A robot vacuum's mop is wetted by eight drip holes in the floor of its water tank, and one small pump has to feed them all equally. This part leads the water from pump to holes. It lies on the tank's flat PC floor in a dry bay. The datum is the pump's outlet, a 2.5 mm nozzle pointing down, 1.1 mm long. The holes are 1.2 mm wide and stand in a row 7 mm ahead of the nozzle, 32 mm apart, four on each side. Two 2 mm pegs rise from the floor at ±118 mm, 1.5 mm ahead. There is room from 10.4 mm ahead to 2.5 mm behind, and ±127 mm sideways. The pump stands on top and leaves 2.5 mm of height. It gives 10 ml a minute. No water may leak into the bay. Volume: 300,000 a year.

A single channel past all eight holes would favour the nearest ones. Here the water forks three times instead, in rows 3.5 mm apart, and each fork halves the flow. From the nozzle to any hole it runs 64 + 32 + 16 mm sideways and 7 mm forward, 119 mm in every case. Equal lengths alone don't make equal drips, though: at 1.25 ml a minute the last 16 mm take only about 4 Pa, while a drop hanging from a dry hole can hold back 4 x 0.072 N/m / 1.2 mm = 240 Pa. So the mop has to go on wet and touch every hole, and the eight flows are still to be measured that way.

The channels are open grooves in the underside, 1.4 mm wide and 1.1 mm deep, and the tank's floor closes them. So the part is a flat strip that moulds without slides, and no hoses are needed. It is PC, like the floor, so that the two can be welded. Between the rows 2.1 mm of flat face remains for the weld, and 1.6 mm along the edges, narrowing to 1 mm beside the nozzle.

The strip measures 244 x 11.6 mm and is 2.3 mm thick, which just fits under the pump and leaves 1.2 mm over the grooves. The nozzle is glued into a 2.55 mm hole, and a 2.2 mm hole on one peg and a slot on the other line everything up. Two round holes would forgive only 0.2 mm over the 236 mm between the pegs, while a difference of 0.1% in shrinkage between strip and floor already makes 0.24 mm. So the slot runs along the strip, 2.2 mm wide and 3.2 mm long, and together with the round hole it forgives 0.7 mm.

CAD program (CadQuery, mm):

```python
"""Manifold. Welded on the tank's floor, which is z = 0. Every drip hole has the same length of channel from the pump.

The pump's nozzle is at (0, 55.5), and ahead is -y.
"""

import cadquery as cq

PLAY = 0.2  # running play of moulded faces
MANIFOLD, MANIFOLD_PEG, CHANNEL, CHANNEL_Y, CHANNEL_PITCH = (244, 11.6, 2.3), (118, 54), (1.4, 1.1), 52, 3.5  # three rows of channels halve the flow three times
MANIFOLD_SLOT = 3.2  # length of the slot on the second peg
DRIPS = 8
DRIP_PITCH = 32
SIDES = (1, -1)


def both(*places):
    """Each place on the left and on the right."""
    return [(side * x, y) for x, y in places for side in SIDES]


FEED_AT = (0, CHANNEL_Y + CHANNEL_PITCH)

width, depth = CHANNEL
manifold = (
    cq.Workplane("XY")
    .box(*MANIFOLD, centered=(True, True, False))
    .edges("|Z")
    .fillet(1)
    .translate((0, CHANNEL_Y, 0))
)

forks, y, reach = [0], FEED_AT[1], DRIPS * DRIP_PITCH / 4
while len(forks) < DRIPS:
    row = cq.Workplane("XY").pushPoints([(x, y) for x in forks]).rect(2 * reach + width, width).extrude(depth)
    manifold = manifold.cut(row)
    forks = [x + side * reach for x in forks for side in SIDES]
    if len(forks) < DRIPS:
        links = (
            cq.Workplane("XY")
            .pushPoints([(x, y - CHANNEL_PITCH / 2) for x in forks])
            .rect(width, CHANNEL_PITCH)
            .extrude(depth)
        )
        manifold = manifold.cut(links)
    y, reach = y - CHANNEL_PITCH, reach / 2

manifold = manifold.cut(cq.Workplane("XY").moveTo(*FEED_AT).circle(2.55 / 2).extrude(MANIFOLD[2]))  # the pump's nozzle is glued in
hole, slot = both(MANIFOLD_PEG)
manifold = manifold.cut(cq.Workplane("XY").moveTo(*hole).circle((2 + PLAY) / 2).extrude(MANIFOLD[2]))
manifold = manifold.cut(cq.Workplane("XY").moveTo(*slot).slot2D(MANIFOLD_SLOT, 2 + PLAY).extrude(MANIFOLD[2]))  # strip and floor may shrink differently

result = manifold
```
